Inside a rover's gripper a small motor turns the closing screw through one pair of spur gears. The pinion exists; please design the wheel on the screw.

All x values run along the screw from the hand's mounting face. The pinion is stainless steel, module 1, 20 degrees, 22 teeth, with its teeth from x = 14 to 20. Its axis is 35 mm from the screw's. The screw's end is 8 mm in diameter and starts at x = 7. It has a cross hole at x = 10.5 for a 3 x 16 mm pin.

The gear pocket is 52 mm across and runs from x = 6 to 21. At x = 21 sits a 608 ball bearing; only its inner ring, about 12 mm across, may be touched.

The pinion brings 0.25 N m at 210 rpm. Closing the fingers pulls the screw away from the mounting face with 600 N, 800 N at the peak. Only the wheel, pinned to the screw, holds it back, against the bearing's inner ring. Grease is scarce and dust gets in. Two wheels a year, as light as is sensible.

The centre distance fixes the teeth: 2 × 35 − 22 = 48. The wheel is then 50 mm over its tips, 1 mm clear of the pocket.

I choose brass C360. It runs well against the stainless pinion with little grease, and it turns and hobs easily. The blank is turned, then hobbed, with teeth 0.08 mm thin for backlash.

The torque is 0.25 × 48 / 22 = 0.55 N m, only 23 N at the teeth, so the pinion's 6 mm face width is plenty.

A 16 mm hub from x = 7 to 14 carries the cross pin, which is as long as the hub is wide. The pin is a press fit there. On the other side a 12 mm boss, 1 mm high, rests on the bearing's inner ring alone.

The screw's pull runs through the pin and the hub into that boss. At 800 N the pin bears 800 / (2 × 7.07) = 57 MPa in double shear, the hub 800 / (3 × 8) = 33 MPa under the pin, and the boss 800 / 63 = 13 MPa on its face. Steel and brass take that easily.

Six 10 mm holes in the web take out 24 g and leave 2.75 mm under the teeth.

The model, in CadQuery:

```python
"""Screw wheel. It is drawn along z: z here is the brief's x, and z = 0 is the hand's mounting face."""

import math
import cadquery as cq

GEAR_ROOM_X = (6, 21)
GEAR_MODULE = 1
WHEEL_TEETH = 48
GEAR_X = (14, 20)
BACKLASH = 0.08
WHEEL_HOLE = 10
SCREW_X = (7, 109)
SCREW_BEARING = (8, 22, 7)
CROSS_PIN, GEAR_PIN_X = (3, 16), 10.5


def reach(start, length, angle):
    return start[0] + length * math.cos(math.radians(angle)), start[1] + length * math.sin(math.radians(angle))


def gear_section(teeth, z):
    """Involute spur teeth of 20 degrees, one of them on +x."""
    pitch = GEAR_MODULE * teeth / 2
    base, tip, root = pitch * math.cos(math.radians(20)), pitch + GEAR_MODULE, pitch - 1.25 * GEAR_MODULE

    def involute(r):
        roll = math.acos(base / r)
        return math.tan(roll) - roll

    def flank(r, tooth, side):
        half = (math.pi * GEAR_MODULE / 2 - BACKLASH) / (2 * pitch) + involute(pitch) - involute(r)
        return reach((0, 0), r, 360 * tooth / teeth + side * math.degrees(half))

    section = cq.Workplane("XY", origin=(0, 0, z)).moveTo(*flank(root, 0, -1))
    for k in range(teeth):
        if k:
            section = section.lineTo(*flank(root, k, -1))
        section = (
            section.threePointArc(flank(pitch, k, -1), flank(tip, k, -1))
            .threePointArc(reach((0, 0), tip, 360 * k / teeth), flank(tip, k, 1))
            .threePointArc(flank(pitch, k, 1), flank(root, k, 1))
        )
    return section.close()


cross_pin_hole = (
    cq.Workplane("YZ", origin=(0, 0, GEAR_PIN_X))
    .circle((CROSS_PIN[0] - 0.02) / 2)
    .extrude(CROSS_PIN[1] / 2, both=True)
)

wheel = (
    gear_section(WHEEL_TEETH, GEAR_X[0])
    .extrude(GEAR_X[1] - GEAR_X[0])
    .faces(">Z").workplane()
    .polarArray(30 / 2, 30, 360, 6)
    .hole(WHEEL_HOLE)
    .faces("<Z").workplane()
    .circle(16 / 2)
    .extrude(GEAR_X[0] - SCREW_X[0])
    .faces(">Z").workplane()
    .circle(12 / 2)
    .extrude(GEAR_ROOM_X[1] - GEAR_X[1])
    .faces(">Z").workplane()
    .hole(SCREW_BEARING[0])
    .cut(cross_pin_hole)
)

result = wheel
```
